Each end of a 12-tooth stator stack needs a piece that insulates the steel and shapes the coil heads while a needle winds them. Take the stack's end face and axis as datum. The teeth are 8 mm wide, the bore is 58 mm, and the slots' flat floors lie 44.6 mm from the axis, with corners out to 45.1 mm radius. Three 2.6 mm holes lie at 46.6 mm radius behind every fourth tooth. The slots' film liners, 0.3 mm thick, and their wedges stand 3.5 mm past the face. The wire runs straight as far, then bends round the tooth at 4.35 mm radius; the heads lie between 31.3 and 44.8 mm radius and stand up to 14 mm high. A rotor 56.6 mm across passes inside, and the housing's bore is 99.2 mm at its narrowest. Expect 600 V, winding tension and 130 °C. The yearly need is 24,000.

Glass-filled PBT, V0 grade, is stiff enough for winding tension and won't feed a flame. It is injection moulded and parted on the face that lies on the stack, so everything draws straight off.

Over each tooth sits a saddle with a domed top 7.8 mm high, which follows the wire's 4.35 mm bend instead of giving it a sharp edge. Pockets from the stack side leave about 1.4 mm in the saddle's flanks and 2.3 mm at its crown. The crown cools last, but a slight sink there doesn't harm the wire.

A post 12 mm high, 1.6 mm thick at the foot and 1.2 mm at the top, holds each coil back from the rotor; it stands 0.5 mm behind the stator's bore. A continuous wall, 14 mm high, backs the coils on the outside. The ring under it ends at 47.9 mm radius, 1.7 mm inside the housing. Three tapered pegs, 2.3 mm at the root, locate the part until resin fixes it.

The part in FreeCAD (millimetres):

```python
"""End insulator."""

import math

import FreeCAD as App
import Part
from FreeCAD import Vector

STATOR_BORE = 58
SLOTS = 12
TOOTH_W = 8
PEG_R = 46.6
PEG_HOLE = 2.6
PEGS = 3
OVERHANG = 3.5  # of liner and wedge, beyond each end of the stack; the coil runs straight as far
COIL_GAP = 0.35  # from the iron
COIL_HEAD = 14


def rectangle(x, length, width, z):
    """A rectangle centred on (x, 0), at height z."""
    a, b = length / 2, width / 2
    return Part.makePolygon([Vector(x + i * a, j * b, z) for i, j in ((1, 1), (-1, 1), (-1, -1), (1, -1), (1, 1))])


def rounded_rectangle(x, length, width, radius, z):
    """A rectangle with round corners, centred on (x, 0), at height z."""
    a, b = length / 2 - radius, width / 2 - radius
    arcs = []
    for n, (i, j) in enumerate(((1, 1), (-1, 1), (-1, -1), (1, -1))):
        circle = Part.Circle(Vector(x + i * a, j * b, z), Vector(0, 0, 1), radius)
        arcs.append(Part.ArcOfCircle(circle, n * math.pi / 2, (n + 1) * math.pi / 2))
    edges = []
    for arc, following in zip(arcs, arcs[1:] + arcs[:1]):
        edges += [arc.toShape(), Part.LineSegment(arc.EndPoint, following.StartPoint).toShape()]
    return Part.Wire(edges)


INSULATOR_RING = (45.3, 47.9, 1.5)  # radii and thickness of the ring that lies on the yoke

inner, outer, thick = INSULATOR_RING
half, post = TOOTH_W / 2, STATOR_BORE / 2 + 0.5

# tooth
x = post + 1
flank = [
    Vector(x, 0.1 - half, OVERHANG + 1.8),
    Vector(x, -half, 0),
    Vector(x, half, 0),
    Vector(x, half - 0.1, OVERHANG + 1.8),
]
crown = Part.Arc(flank[3], Vector(x, 0, OVERHANG + half + COIL_GAP - 0.02), flank[0])
profile = Part.Wire(Part.makePolygon(flank).Edges + [crown.toShape()])
tooth = Part.Face(profile).extrude(Vector(inner - post - 0.3, 0, 0))

height = COIL_HEAD - 2
inset = height * math.tan(math.radians(1))
tooth = tooth.fuse(Part.makeLoft([
    rectangle(post + 0.8, 1.6, TOOTH_W - 0.2, 0),
    rectangle(post + 0.8, 1.6 - 2 * inset, TOOTH_W - 0.2 - 2 * inset, height),
], True, True))

x = (post + 1.6 + inner) / 2
length, width = inner - post - 1.8, TOOTH_W - 2.8
height = OVERHANG + 2
inset = height * math.tan(math.radians(3))
tooth = tooth.cut(Part.makeLoft([
    rounded_rectangle(x, length, width, 0.5, 0),
    rounded_rectangle(x, length - 2 * inset, width - 2 * inset, 0.5 - inset, height),
], True, True)).removeSplitter()

# insulator
points = [(inner, 0), (outer, 0), (outer - 0.05, thick), (inner + 1.6, thick), (inner + 1.4, COIL_HEAD), (inner + 0.2, COIL_HEAD)]
outline = Part.makePolygon([Vector(r, 0, z) for r, z in points + points[:1]])
ring = Part.Face(outline).revolve(Vector(0, 0, 0), Vector(0, 0, 1), 360)
ring = ring.makeFillet(0.5, [
    e for e in ring.Edges
    if isinstance(e.Curve, Part.Circle) and abs(e.Curve.Radius - (inner + 1.6)) < 1e-3
])

teeth = [tooth.rotated(Vector(0, 0, 0), Vector(0, 0, 1), i * 360 / SLOTS) for i in range(SLOTS)]
peg = Part.makeCone(PEG_HOLE / 2 - 0.3, PEG_HOLE / 2 - 0.15, 2.5, Vector(PEG_R, 0, -2.5))
pegs = [peg.rotated(Vector(0, 0, 0), Vector(0, 0, 1), i * 360 / PEGS) for i in range(PEGS)]

result = ring.multiFuse(teeth + pegs).removeSplitter()
Part.show(result)
```
